Connector panel at the back of a robot's iron foot. Hired robots get their plugs yanked.

Seen from outside, mm, x across, y up:
- Foot: flat face up to y 60, 122 wide at y -19 and 120 at y 56, with M4 threads at (±55,2) and (±20,51). The connectors' backs go through a window in it, 96 wide, from y -54 to 46. A separate cover fills the face below y -19.
- Power connector, thread M36, nut 41 across flats, at (23,23); signal connector M28 at (-25,22).
- D-sub 25 at (-17,-8), fitted from behind to IEC 60807-3: opening 42.5x11.4, jack posts M3 47 apart.
- Two air unions M11 at (20,-9) and (37,-9).
- Earth stud M4 at (-3,41), biting into bare metal.
- The foot is painted white, and the panel must match it.
- 400 a year.

Everything here is a hole in a flat plate, so it is laser-cut from 2 mm steel and powder coated. Steel takes the pull on the plugs and gives the earth stud's toothed washer something to bite. But the coating insulates, and on an all-over coated plate it would lie between the 8 mm washer and the steel. So a 10 mm disc round the stud's hole is masked on the back before coating. That leaves a millimetre of bare steel round the washer, inside the foot, and the white front stays whole.

The plate is 120 × 74.5 mm with R 4 corners, and ends half a millimetre above the cover below it. Four 4.5 mm holes take its screws.

The holes for connectors and unions are cut 0.5 mm over their threads. The coating is 0.07 mm thick and takes 0.14 mm of that, so 0.36 mm is left and no thread has to be forced through paint.

At the D-sub, a 3.4 mm hole for each jack post would leave a web of only half a millimetre beside the opening, which the laser would burn away. So the post holes run into the opening as one slot. Between the two large connectors over 15 mm of metal remain. The M36 nut must be tightened with a flat upward, since a corner would reach y 46.7 and catch the foot above the window.

The model, in build123d:

```python
"""Rear panel. Its origin is the brief's, with the back on z = 0. PANEL_SPAN and PANEL_SCREWS give heights from the floor, which lies PANEL_Z below that origin."""

from build123d import *

CLEAR = {3: 3.4, 4: 4.5, 5: 5.5, 6: 6.6, 8: 9, 10: 11}
PANEL_Z = 92
PANEL_W = 120
PANEL_SPAN = (73.5, 148)
PANEL_SCREWS = [(55, 94), (-55, 94), (20, 143), (-20, 143)]
SHEET = 2
POWER_INLET, SIGNAL_INLET, USER_INLET, AIR_INLETS = (23, 23, 36), (-25, 22, 28), (-17, -8), [(20, -9), (37, -9)]  # across, up, thread
PANEL_PLAY = 0.5  # a hole in coated sheet is so much wider than the thread of its connector or union
DSUB_CUTOUT = (42.5, 11.4)
DSUB_PITCH = 47
EARTH_AT = (-3, 41)  # on the back, a disc of 10 round this hole is masked before coating, so that the toothed washer bites into bare steel
AIR_THREAD = 11


def dsub_cutout(x, y):
    """The jack posts' holes run into the opening, since the webs between would burn away."""
    with Locations((x, y)):
        RectangleRounded(*DSUB_CUTOUT, 2, mode=Mode.SUBTRACT)
        SlotCenterToCenter(DSUB_PITCH, CLEAR[3], mode=Mode.SUBTRACT)


def on_panel(points):
    return [(y, z - PANEL_Z) for y, z in points]


def pierce(d, at):
    with Locations(*at):
        Circle(d / 2, mode=Mode.SUBTRACT)


def panel_blank(span, screws):
    """Seen from outside: x across, y up."""
    with Locations((0, sum(span) / 2 - PANEL_Z)):
        RectangleRounded(PANEL_W, span[1] - span[0], 4)
    pierce(CLEAR[4], on_panel(screws))


def rear_panel_outline():
    with BuildSketch() as outline:
        panel_blank(PANEL_SPAN, PANEL_SCREWS)
        for x, y, d in (POWER_INLET, SIGNAL_INLET):
            pierce(d + PANEL_PLAY, [(x, y)])
        pierce(CLEAR[4], [EARTH_AT])
        pierce(AIR_THREAD + PANEL_PLAY, AIR_INLETS)
        dsub_cutout(*USER_INLET)
    return outline.sketch


with BuildPart() as panel:
    extrude(rear_panel_outline(), amount=SHEET)

result = panel.part
```
